At the front of each rubber track of a mower, an idler wheel turns on an axle that stands still. The axle sits between two plates of the track beam, 100 mm apart inside, which can be drawn in slightly. Distances are from the axle's inboard end.

- Two 6205 bearings (25 × 52 × 15) sit at 27.4 to 42.4 and at 63.4 to 78.4. Their outer rings turn.
- A spacer ring, 21 long and 32 outside, lies between them. A second one fills the room up to the outboard plate, at 99.4.
- Slots in both plates pass M12 bolts, which must clamp axle, bearings and plates together and can be loosened to tension the track.
- Track pull on the wheel: up to 3,800 N, square to the axle, in the wheel's middle at 49.7.
- Mud and water. 600 a year.

Since the bearings' inner rings stand still, they can be a sliding fit: the seat is 24.99 mm, and the axle goes in by hand. It is turned from C45 bar and zinc plated. The 24.99 mm is measured over the zinc, so under a coat of 8 µm the seat is turned to about 24.97 mm.

The inboard 27.4 mm is 32 mm in diameter, and its shoulder stops the first bearing. From there the seat runs straight to the outboard end, so bearings and spacers all go on from one side.

That end stops 0.5 mm short of the outer spacer's face. The bolt therefore squeezes plate, spacers and inner rings against the shoulder, not the axle's own end. Both ends are tapped M12, 24 mm deep.

The wheel's middle is nearer to the inboard bearing, which carries about 2,240 N, and the other 1,560 N. With the ends taken as free supports 100 mm apart, the bending moment is about 67 N m. On a 25 mm section that is about 44 MPa, low for C45, and leaves room for side knocks.

The model, in OpenSCAD:

```openscad
// Idler axle, along z from its inboard end at z = -49.7 to its outboard end at z = 49.2.

$fn = 96;
eps = 0.01;

PITCH = 1.75;  // M12
TAP_DRILL = 10.2;
LEAD_IN = 0.5;
PLATE = 5;
SPINDLE_BEARING = [25, 52, 15];
SLIDING_FIT = 0.01;  // play of the ring that stands still: g6 on axles, H7 in bores
SPACER_L = 21;  // between the 6205s of a spindle or track idler
SPACER_D = 32;
BEARINGS_L = 2 * SPINDLE_BEARING[2] + SPACER_L;
END_GAP = 0.5;
AXLE_THREAD = 24;
BEAM_W = 110;
AXLE_L = BEAM_W - 2 * PLATE - 0.6;  // slides in between the folded legs, which the bolts then draw shut
IDLER_SEAT = AXLE_L / 2 - SPACER_L - BEARINGS_L;

// A blind tapped hole on the axis, from the face at z = 0 up into the metal.
module tapped(d, depth) {
    r = TAP_DRILL / 2;
    floor_z = depth + 4 * PITCH;
    rotate_extrude()
        polygon([
            [0, -eps], [d / 2, -eps], [d / 2, depth], [r, depth],
            [r, floor_z], [0, floor_z + r * tan(20)]
        ]);
}

// A shaft of two diameters that meet at seat, with a lead-in at each end.
module shaft(d0, d1, bottom, seat, top) {
    rotate_extrude()
        polygon([
            [0, bottom],
            [d0 / 2 - LEAD_IN, bottom], [d0 / 2, bottom + LEAD_IN],
            [d0 / 2, seat], [d1 / 2, seat],
            [d1 / 2, top - LEAD_IN], [d1 / 2 - LEAD_IN, top],
            [0, top]
        ]);
}

module idler_axle() {
    bottom = -AXLE_L / 2;
    top = AXLE_L / 2 - END_GAP;
    difference() {
        shaft(SPACER_D, SPINDLE_BEARING[0] - SLIDING_FIT, bottom, IDLER_SEAT, top);
        translate([0, 0, bottom]) tapped(12, AXLE_THREAD);
        translate([0, 0, top]) mirror([0, 0, 1]) tapped(12, AXLE_THREAD);
    }
}

idler_axle();
```
